This curved track ends the swing of a robot's first axis. Measure radii from that axis, angles from the track's middle and heights from its seat on the base.

- Seat: six M12 threads at radii 250 and 280, at 0° and ±18°; two 20 mm dowels at radius 265, ±9°.
- Slider in the track: 14° long, moving ±17.4°. Its foot spans radii 237.3 to 292.7 and is 53.7 high; the whole slider is 87 high.
- A pin on the turret pushes the slider's top at radius 256. The pin's tip passes at height 94, the turret's underside at 120.
- Beyond the slider, each side: a 40 mm crush tube, 25° long, on an upright 8 mm pin at radius 261.4, ±46.8°. It folds at 85 kN and is then replaced.
- A 5 mm cover goes on top.

Stay between radii 220 and 308. We need 4,000 a year.

The slider sets the heights. On a 30 mm floor its top comes to 117, which is 3 under the turret and overlaps the pin by 23.

The channel runs from radius 237 to 293, giving the slider 0.3 mm of play on each side. Its 56 mm width also leaves the 40 mm tubes room to fold. Walls 12 mm thick at the rim bring the track to radii 225 and 305, inside the room allowed.

A crash puts 85 kN on an end wall, so I use ductile iron, which is far less brittle than grey iron. The end walls are 4.5° long, about 21 mm at the rim. Sand casting gives the curved trough near its shape, and milling finishes seat, channel and rim.

The M12 heads sink 1 mm below the floor so that the slider passes over them. The tube pins' holes go right through, so a spent tube's pin can be driven out. The dowel holes are reamed together with the base, and the two stay a pair.

The part in build123d (millimetres):

```python
"""Stop track."""

import math
from collections import namedtuple
from build123d import *

LIMITS = {"J1": (-185, 185), "J2": (-60, 76), "J3": (-180, 79), "J4": (-360, 360), "J5": (-125, 125), "J6": (-360, 360)}
OVERRUN = 2  # the hard stops of J1 to J3 lie so far past both limits
STOCK = 3
DRAFT = 2
LEAD_IN = 0.5
PITCH = {3: 0.5, 4: 0.7, 5: 0.8, 6: 1, 8: 1.25, 10: 1.5, 12: 1.75, 16: 2, 20: 2.5, 24: 3}
CLEAR = {3: 3.4, 4: 4.5, 5: 5.5, 6: 6.6, 8: 9, 10: 11, 12: 13.5, 16: 17.5, 20: 22}
J1_STOP_RADIUS = 256
STOP_PIN = 30
STOP_RADII, STOP_WALL, STOP_FLOOR, STOP_DEPTH, STOP_END_ARC, STOP_DOWEL = (225, 305), 12, 30, 54, 4.5, 20  # the channel leaves room for the folds
STOP_SLIDER_ARC = 14
CRUSH_TUBE = 40
CRUSH_ARC = 25
CRUSH_RADIUS = 257.5
CRUSH_PIN = 8
CRUSH_PIN_IN = 12
WAYS = {"+X": (1, 0, 0), "-X": (-1, 0, 0), "+Y": (0, 1, 0), "-Y": (0, -1, 0), "+Z": (0, 0, 1), "-Z": (0, 0, -1)}
CENTRE = ((0, 0),)


def facing(way, x=0, y=0, z=0, across=None):
    """The plane through a point that looks that way."""
    return Plane((x, y, z), x_dir=across or ((0, 1, 0) if way[1] == "X" else (1, 0, 0)), z_dir=WAYS[way])


def over(plane, points=CENTRE, z=0):
    """A plane at each point, z above the given one and looking the same way."""
    return [Plane(plane.location * Pos(u, v, z)) for u, v in points]


def under(plane, points=CENTRE, z=0):
    """The same, looking the other way."""
    return [Plane(p.location * Rot(180, 0, 0)) for p in over(plane, points, z)]


def polar(radius, angle):
    return radius * math.cos(math.radians(angle)), radius * math.sin(math.radians(angle))


def groups_of(diameter, middles, count, step):
    return [polar(diameter / 2, middle + step * (k - (count - 1) / 2)) for middle in middles for k in range(count)]


def frame_of(u0, u1, v0, v1, radius=0):
    return [(u0, v0, radius), (u1, v0, radius), (u1, v1, radius), (u0, v1, radius)]


def outline(plane, points):
    """A sketch through corners (u, v) or (u, v, radius); one that is drawn already is only placed."""
    if isinstance(points, Face):
        return points.moved(plane.location)
    flat = [Vector(p[0], p[1]) for p in points]
    if sum(a.cross(b).Z for a, b in zip(flat, flat[1:] + flat[:1])) < 0:
        points, flat = points[::-1], flat[::-1]
    bends = []
    for k, corner in enumerate(flat):
        radius = points[k][2] if len(points[k]) > 2 else 0
        back, on = ((flat[i % len(flat)] - corner).normalized() for i in (k - 1, k + 1))
        half = math.acos(max(-1, back.dot(on))) / 2
        bends.append([corner + back * radius / math.tan(half), corner + (back + on).normalized() * (radius / math.sin(half) - radius),
                      corner + on * radius / math.tan(half)] if radius else [corner])
    edges = []
    for bend, following in zip(bends, bends[1:] + bends[:1]):
        edges += [Edge.make_three_point_arc(*bend)] if len(bend) == 3 else []
        edges += [Edge.make_line(bend[-1], following[0])] if (bend[-1] - following[0]).length > 1e-6 else []
    return Face(Wire(edges)).moved(plane.location)


def sector(plane, radii, arc, corner=0):
    """A sketch of a part of a ring, evenly about the plane's +x."""
    inner, outer = ([polar(radius, k * side * arc / 2) for k in (-1, 0, 1)] for radius, side in zip(radii, (-1, 1)))
    face = Face(Wire([Edge.make_three_point_arc(*outer), Edge.make_line(outer[2], inner[0]), Edge.make_three_point_arc(*inner), Edge.make_line(inner[2], outer[0])]))
    return (face.fillet_2d(corner, face.vertices()) if corner else face).moved(plane.location)


def slab(plane, points, z0, z1, taper=0, mode=Mode.ADD):
    """Extrudes an outline from z0 to z1 of its plane."""
    extrude(outline(plane.offset(z0), points), amount=z1 - z0, taper=taper, mode=mode)


def turn(plane, rows, mode=Mode.ADD):
    """Revolves rows of (diameter, z) or (diameter, z, radius) about the plane's normal."""
    section = outline(Plane(plane.location * Plane.XZ.location), [(row[0] / 2, *row[1:]) for row in rows])
    revolve(section, Axis(plane.origin, plane.z_dir), mode=mode)


def drum(plane, diameter, z0, z1, bore=0, mode=Mode.ADD):
    turn(plane, [(bore, z0), (diameter, z0), (diameter, z1), (bore, z1)], mode)


Cut = namedtuple("Cut", "kind at size depth inner", defaults=(0,))
EDGES = {"rim": (1, -1), "mouth": (-1, -1), "far rim": (1, 1)}  # the way that a broken edge runs from its face: outward, and toward the tool


def faced(at, diameter, depth=STOCK + 1, inner=0):
    """A round flat or spot face."""
    return Cut("face", at, diameter, depth, inner)


def swept(at, radii, arc, depth=STOCK + 1, radius=11):
    """A flat or channel along an arc about the plane's origin."""
    return Cut("sweep", at, (radii, arc), depth, radius)


def drilled(at, diameter, depth):
    return Cut("drill", at, diameter, depth)


def reamed(at, diameter, depth):
    return Cut("ream", at, diameter, depth)


def tapped(at, thread, depth, pitch=0):
    """pitch: only for a fine thread."""
    return Cut("tap", at, thread, depth, pitch)


def pilot_hole(cut):
    """Diameter and full depth of the drill that opens a hole."""
    if cut.kind == "tap":
        pitch = cut.inner or PITCH[cut.size]
        return cut.size - pitch, cut.depth + 2 * pitch
    return (round(cut.size, 1) - (0.25 if cut.size > 13 else 0.15), cut.depth + 1) if cut.kind == "ream" else (cut.size, cut.depth)


def room_of(cut):
    """What one feature takes away."""
    size, depth, inner = cut.size, cut.depth, cut.inner
    with BuildPart() as room:
        if cut.kind in ("pad", "slit"):
            slab(Plane.XY, frame_of(-size[0] / 2, size[0] / 2, -size[1] / 2, size[1] / 2, inner), 0, depth)
        elif cut.kind == "sweep":
            extrude(sector(Plane.XY, *size, inner), amount=depth)
        elif cut.kind in ("face", "groove"):
            drum(Plane.XY, size, 0, depth, inner)
        elif cut.kind == "back":
            drum(Plane.XY, size, -depth, 0, inner)
        elif cut.kind in EDGES:
            outward, upward = EDGES[cut.kind]
            beyond = size + outward * STOCK
            turn(Plane.XY, [(size - outward * 2 * depth, 0), (beyond, 0), (beyond, upward * (depth + STOCK / 2))])
        elif cut.kind == "seat":
            turn(Plane.XY, [(inner, 0), (size, 0), (size, depth - LEAD_IN), (size + 2 * LEAD_IN, depth), (inner, depth)])
        elif cut.kind == "spigot":
            turn(Plane.XY, [(inner, 0), (size, 0), (size, depth), (inner - 2 * LEAD_IN, depth), (inner, depth - LEAD_IN)])
        else:
            drill, deep = pilot_hole(cut)
            wall = [(size, -depth), (drill, -depth), (drill, -deep)] if cut.kind == "tap" else [(size, -deep)]
            turn(Plane.XY, [(0, 0), (size, 0), *wall, (0, -deep - 0.3 * drill)])
    return room.part


def machine(cuts):
    rooms = [(room_of(cut), cut.at) for cut in cuts]
    if rooms:
        add([room.moved(plane.location) for room, planes in rooms for plane in planes], mode=Mode.SUBTRACT)


STOP_MIDDLE = sum(STOP_RADII) / 2
STOP_POINTS, STOP_DOWELS = [p for side in (-15, 15) for p in groups_of(2 * (STOP_MIDDLE + side), (0,), 3, 18)], groups_of(2 * STOP_MIDDLE, (0,), 2, 18)
STOP_TRAVEL = round(LIMITS["J1"][1] + OVERRUN - 180 + STOP_SLIDER_ARC / 2 + math.degrees(math.asin(STOP_PIN / 2 / J1_STOP_RADIUS)), 1)
STOP_CHANNEL, STOP_CHANNEL_ARC = (STOP_RADII[0] + STOP_WALL, STOP_RADII[1] - STOP_WALL), STOP_SLIDER_ARC + 2 * (STOP_TRAVEL + CRUSH_ARC)
STOP_TOP, STOP_ARC = STOP_FLOOR + STOP_DEPTH, STOP_CHANNEL_ARC + 2 * STOP_END_ARC
STOP_HEADS = over(Plane.XY, STOP_POINTS, STOP_FLOOR - 13)
STOP_COVER_POINTS = [p for radius, side in zip(STOP_RADII, (1, -1)) for p in groups_of(2 * radius + side * STOP_WALL, (0,), 5, 24)]
CRUSH_LENGTH = 2 * CRUSH_RADIUS * math.tan(math.radians(CRUSH_ARC / 2))
CRUSH_AXES = [Plane(Rot(0, 0, side * (STOP_CHANNEL_ARC - CRUSH_ARC) / 2) * facing(outward, CRUSH_RADIUS, 0, STOP_FLOOR + CRUSH_TUBE / 2).location).offset(-CRUSH_LENGTH / 2)
              for side, outward in ((-1, "-Y"), (1, "+Y"))]
CRUSH_POINTS = [tuple(axis.offset(CRUSH_LENGTH - CRUSH_PIN_IN).origin)[:2] for axis in CRUSH_AXES]
STOP_TRACK_CUTS = [
    swept(under(Plane.XY) + over(Plane.XY, z=STOP_TOP), (STOP_RADII[0] - 5, STOP_RADII[1] + 5), STOP_ARC + 3),
    swept(over(Plane.XY, z=STOP_FLOOR), STOP_CHANNEL, STOP_CHANNEL_ARC, STOP_DEPTH, 7.5),
    faced(STOP_HEADS, 20, 13),
    drilled(STOP_HEADS, CLEAR[12], STOP_FLOOR - 12),
    reamed(over(Plane.XY, CRUSH_POINTS, STOP_FLOOR), CRUSH_PIN, STOP_FLOOR + 1),  # through, to drive the pins out
    tapped(over(Plane.XY, STOP_COVER_POINTS, STOP_TOP), 6, 14),
    reamed(over(Plane.XY, STOP_DOWELS, STOP_FLOOR), STOP_DOWEL, STOP_FLOOR + 1),  # and on into the base
]


def hanging_sector(radii, arc, depth):
    """From the rim of the track's casting downward, with draft."""
    rim = Plane.XY.offset(STOP_TOP + STOCK)
    with BuildPart() as block:
        extrude(sector(rim, radii, arc, 8), amount=-depth)
        draft(block.faces() - block.faces().filter_by(rim), rim, -DRAFT)
    return block.part


def stop_track_casting():
    with BuildPart() as track:
        add(hanging_sector(STOP_RADII, STOP_ARC, STOP_TOP + 2 * STOCK))
        add(hanging_sector((STOP_CHANNEL[0] + STOCK, STOP_CHANNEL[1] - STOCK), STOP_CHANNEL_ARC - 1.5, STOP_DEPTH), mode=Mode.SUBTRACT)
        fillet(track.faces().filter_by(Plane.XY).sort_by(Axis.Z)[1].edges(), STOCK)
    return track.part


blank = stop_track_casting()
cuts = STOP_TRACK_CUTS

with BuildPart() as piece:
    add(blank)
    machine(cuts)

result = piece.part
```
